An adjustable rod lifts each lower link of a tool carrier's linkage. This part ends the rod at the link. The user must be able to choose between a rigid hold and about 30 mm of free lift, so that an implement can follow the ground across the row.

- The link is a plate 20 mm thick, reaching up to 34 mm above the centre of its pin hole. It tilts up to 40 degrees against the rod.
- The pin is 15.8 mm in diameter and held by a nut.
- At the other end an M20 threaded stud, in line with the rod, is fixed for good.
- Pull: up to 16 kN.
- Outdoors, in mud, with no regular greasing.
- 100 a year.

Moving the pin is the simplest switch between rigid and floating. The fork has a round 16 mm hole near its tip and, above it, a slot 16.5 mm wide whose end centres lie 30 mm apart.

The gap is 22 mm wide for the 20 mm link. It has to be deep: with the pin at the slot's top, 56 mm above the round hole, a link tilted 40 degrees reaches about 115 mm. The gap runs to 135 mm, with 9 mm corner radii.

I mill it from a solid S355 block, 38 × 34 mm. Its two 8 mm legs keep 2 × 8 × 17.5 = 280 mm² beside the slot, so 16 kN gives 57 MPa. A bent strap would be cheaper, but it has no solid end for the thread.

The 30 mm bridge is tapped M20, and the stud is then welded in. Zinc plating follows the welding.

The model, in CadQuery:

```python
"""Lower fork. With its pin in the round hole the link is rigid; in the slot it floats, and the implement follows the ground across the row."""

import cadquery as cq

FORK_PIN_D = 16
FORK_W = 38
FORK_GAP = 22
FORK_T = 34
FORK_BRIDGE = 30
FORK_LENGTHS = (62, 165)
FLOAT_SLOT = (26, 56)
FLOAT_W = 16.5


def mirrored(half):
    """An outline or path from its half."""
    return [*half, *[(-x, z) for x, z in half[::-1]]]


def fork(length):
    gap_end = length - FORK_BRIDGE
    corners = mirrored([(FORK_GAP / 2, gap_end), (FORK_GAP / 2, -18), (FORK_W / 2, -18), (FORK_W / 2, length - 18), (15, length)])
    gap_corners = cq.selectors.BoxSelector((-FORK_GAP, -1, gap_end - 1), (FORK_GAP, 1, gap_end + 1))
    body = (
        cq.Workplane("XZ")
        .polyline(corners)
        .close()
        .extrude(FORK_T / 2, both=True)
        .edges("|Y").edges(gap_corners).fillet(9)
        .edges("|Y").edges("<X or >X").edges("<Z").fillet(4)
        .edges("|Y").edges("<X or >X").edges(">Z").fillet(20)
    )
    pin_hole = cq.Workplane("YZ").circle(FORK_PIN_D / 2).extrude(FORK_W, both=True)
    bridge_hole = cq.Workplane("XY", origin=(0, 0, gap_end - 9)).circle(20 / 2).extrude(FORK_BRIDGE + 9)
    return body.cut(pin_hole).cut(bridge_hole)


slot = (
    cq.Workplane("YZ")
    .center(0, sum(FLOAT_SLOT) / 2)
    .slot2D(FLOAT_SLOT[1] - FLOAT_SLOT[0] + FLOAT_W, FLOAT_W, 90)
    .extrude(FORK_W, both=True)
)

result = fork(FORK_LENGTHS[1]).cut(slot)
```
